Inside a digital micro servo, one part must fix the motor, potentiometer and two gear pins to each other, flush with the top of a sleeve whose hollow is 21.2 x 10.4 mm with 2.15 corners. From the centre of that top plane, ribs at z = -0.8 carry it from y = -2.7 to about y = 6.5 and leave 8 mm between them, or up to 9.65 where the potentiometer's pocket cuts them; the motor, 8 between flats, has a 4.0 bush at (0, -6.5), and the potentiometer an 8.4 spigot at (0, 5.5) and a flat at y = 1.2, both bodies topping at z = -0.8. A 1.2 pin at (0, -0.65) starts at z = -2.4 and carries 61 N at z = 6, a 1.0 pin at (-2.87, -5.32) starts at -0.8, and their greased gears run at z = 0.2; a cover with a 21.2 x 10.4 opening, and in it 2.4 bosses round the four screws, comes down over them, meeting the pins 2.65 early and holding their tops, at z = 9.6 and 5, in sockets, and 1.6 screw channels pass at (±4.6, ±10). Yearly need: 100,000.

The gears mesh only if the pin centres are right, so both pin holes are cored from the same mould half, in glass-filled nylon. The plate is 0.8 mm thick, the depth available above the sleeve's ribs, and has 0.05 play at its edge.

That is too thin to hold the loaded pin upright. A boss below deepens its hole to 2.6 mm and joins two cross ribs that reach z = -3.2. The cover's socket holds the pin's top and takes most of the 61 N; about 18 N is left to the boss. One rib faces the motor's flat and takes its turning reaction; the other keys the potentiometer. Bush and spigot press in from below by 0.03 and 0.05.

Raised collars, 2 mm across and 0.2 high, carry the two gears clear of the plate. Four pegs centre the cover within 0.1, against the walls of its opening and its screw bosses. Two of them are pointed and 3 mm tall, so they meet the cover before the pins do. Two 1 mm holes give access for adhesive on the motor.

The model, in CadQuery:

```python
"""Gear deck."""

import math
import cadquery as cq

LENGTH = 22.8
WIDTH = 12
WALL = 0.8  # moulded walls, floor and deck
EDGE_BREAK = 0.1
EDGE_R = 0.2
ROOT_R = 0.3
CASE_WALL = 0.8
ROOM_W, ROOM_L, ROOM_R = WIDTH - 2 * CASE_WALL, LENGTH - 2 * CASE_WALL, 2.15  # the sleeve's hollow, milled to size
WAIST_W, RIB_R = 8, 0.5  # two ribs in the sleeve cradle the motor and carry the deck
SEAT_FROM = -2.7  # from here to the +y end the ribs are milled down for the deck
SCREW_X, SCREW_Y, SCREW_CHANNEL_D = 4.6, 10, 1.6  # the screws pass through extruded channels in the corners
LIGHT_FORM, FINE_FORM, HEAVY_FORM = (20, 0.2, 0.3, 0.12), (20, 0.2, 0.35, 0.12), (25, 0.15, 0.15, 0.1)
MESH_1 = (0.2, 10, 21, 0.3, -0.3, LIGHT_FORM)
MESH_2 = (0.15, 15, 58, 0.4, -0.4, FINE_FORM)
MESH_5 = (0.3, 10, 31, 0.25, -0.25, HEAVY_FORM)


def centres(mesh):
    module, pinion, wheel, pinion_shift, wheel_shift, _ = mesh
    return module * ((pinion + wheel) / 2 + pinion_shift + wheel_shift)


OUTPUT_Y = 5.5
MIDDLE_Y = OUTPUT_Y - centres(MESH_5)
MOTOR_Y = -6.5
MOTOR_SPAN = MIDDLE_Y - MOTOR_Y
FIRST_ANGLE = math.acos((centres(MESH_1) ** 2 + MOTOR_SPAN**2 - centres(MESH_2) ** 2) / (2 * centres(MESH_1) * MOTOR_SPAN))
OUTPUT_AT, MIDDLE_AT, MOTOR_AT = (0, OUTPUT_Y), (0, MIDDLE_Y), (0, MOTOR_Y)
FIRST_AT = (-centres(MESH_1) * math.sin(FIRST_ANGLE), MOTOR_Y + centres(MESH_1) * math.cos(FIRST_ANGLE))
THRUST_H, THRUST_D = 0.2, 2
SHORT_PIN_D = 1
MIDDLE_PIN_D = 1.2
SHORT_PIN_Z, MIDDLE_PIN_Z = -WALL, -2.4  # size for size in the deck, and shut in by the top cover's sockets
PRESS = 0.03
POT_PRESS = 0.05
DECK_PLAY, DECK_RIB_H, DECK_RIB_W = 0.05, 3.2, 7.6
PEG_D, PEG_H, PEGS = 1.1, 0.9, [(-2.75, 9.95), (2.75, 9.95)]  # at the +y end, low enough to pass under a gear at z = 1.3
GUIDE_TIP_D, GUIDE_TIP_L, GUIDES = 0.4, 0.6, [(-4.55, -8.15), (2.75, -9.95)]  # pointed pegs at the motor end
GUIDE_H = 3  # tall enough to meet the top cover before the pins do
GLUE_HOLE_D = 1
GLUE_HOLES = [(-FIRST_AT[0], FIRST_AT[1]), (3.6, -7.2)]
MOTOR_FLATS = 8
BUSH_D = 4
POT_FLAT = 4.3
POT_SPIGOT_D = 8.4


def level(z):
    return cq.Workplane("XY", origin=(0, 0, z))


def deck_plate():
    """The deck's outline, clear of the sleeve all round: the motor's bay, the waist and the seat milled in the ribs."""
    half_w, end_y = ROOM_W / 2 - DECK_PLAY, ROOM_L / 2 - DECK_PLAY
    waist_x = WAIST_W / 2 - DECK_PLAY
    corner_r = ROOM_R - DECK_PLAY
    seat_y = SEAT_FROM + DECK_PLAY

    bay = (
        level(-WALL)
        .moveTo(-half_w, MOTOR_Y)
        .threePointArc((0, MOTOR_Y + half_w), (half_w, MOTOR_Y))
        .lineTo(half_w, -end_y)
        .lineTo(-half_w, -end_y)
        .close()
        .extrude(WALL)
        .edges("|Z and <Y")
        .fillet(corner_r)
    )
    waist = level(-WALL).center(0, (MOTOR_Y + OUTPUT_Y) / 2).rect(2 * waist_x, OUTPUT_Y - MOTOR_Y).extrude(WALL)
    seat = (
        level(-WALL)
        .center(0, (seat_y + end_y) / 2)
        .rect(2 * half_w, end_y - seat_y)
        .extrude(WALL)
        .edges("|Z")
        .fillet(corner_r)
    )

    def at_waist(edge):
        return abs(abs(edge.Center().x) - waist_x) < 1e-3

    plate = bay.union(waist).union(seat)
    plate = plate.edges("|Z").filter(lambda e: at_waist(e) and e.Center().y < SEAT_FROM).fillet(RIB_R + DECK_PLAY)
    return plate.edges("|Z").filter(lambda e: at_waist(e) and e.Center().y > SEAT_FROM).fillet(DECK_PLAY)


def screw_channels():
    return level(-WALL).rarray(2 * SCREW_X, 2 * SCREW_Y, 2, 2).circle(SCREW_CHANNEL_D / 2).extrude(WALL)


deck = deck_plate().cut(screw_channels())

# One rib bears on the motor's flat, the other keys the potentiometer
for y in (MOTOR_Y + MOTOR_FLATS / 2 + DECK_PLAY + WALL / 2, OUTPUT_Y - POT_FLAT - DECK_PLAY - WALL / 2):
    rib = level(-DECK_RIB_H).center(0, y).rect(DECK_RIB_W, WALL).extrude(DECK_RIB_H - WALL)
    deck = deck.union(rib.edges("|Z").fillet(ROOT_R))
deck = deck.union(level(-DECK_RIB_H).center(*MIDDLE_AT).circle(MIDDLE_PIN_D / 2 + WALL).extrude(DECK_RIB_H - WALL))

# Thrust collars under the gears, and pegs that locate the top cover
deck = deck.union(level(0).pushPoints([MIDDLE_AT, FIRST_AT]).circle(THRUST_D / 2).extrude(THRUST_H))
deck = deck.union(level(0).pushPoints(PEGS).circle(PEG_D / 2).extrude(PEG_H))
deck = deck.edges(">Z").chamfer(EDGE_R)
guide = (
    cq.Workplane("XZ")
    .polyline(
        [
            (0, 0),
            (PEG_D / 2, 0),
            (PEG_D / 2, GUIDE_H - GUIDE_TIP_L),
            (GUIDE_TIP_D / 2, GUIDE_H),
            (0, GUIDE_H),
        ]
    )
    .close()
    .revolve(360, (0, 0, 0), (0, 1, 0))
)
for x, y in GUIDES:
    deck = deck.union(guide.translate((x, y, 0)))

# Seats, entered from below, and pin holes, entered from above
for at, diameter in ((MOTOR_AT, BUSH_D - PRESS), (OUTPUT_AT, POT_SPIGOT_D - POT_PRESS)):
    seat = (
        cq.Workplane("XZ")
        .polyline(
            [
                (0, -WALL),
                (diameter / 2 + EDGE_BREAK, -WALL),
                (diameter / 2, EDGE_BREAK - WALL),
                (diameter / 2, 0),
                (0, 0),
            ]
        )
        .close()
        .revolve(360, (0, 0, 0), (0, 1, 0))
    )
    deck = deck.cut(seat.translate((*at, 0)))
for at, diameter, foot in ((MIDDLE_AT, MIDDLE_PIN_D, MIDDLE_PIN_Z), (FIRST_AT, SHORT_PIN_D, SHORT_PIN_Z)):
    deck = (
        deck.copyWorkplane(level(THRUST_H))
        .pushPoints([at])
        .cskHole(diameter, diameter + 2 * EDGE_BREAK, 60, THRUST_H - foot)
    )
deck = deck.copyWorkplane(level(0)).pushPoints(GLUE_HOLES).hole(GLUE_HOLE_D, WALL)

result = deck
```
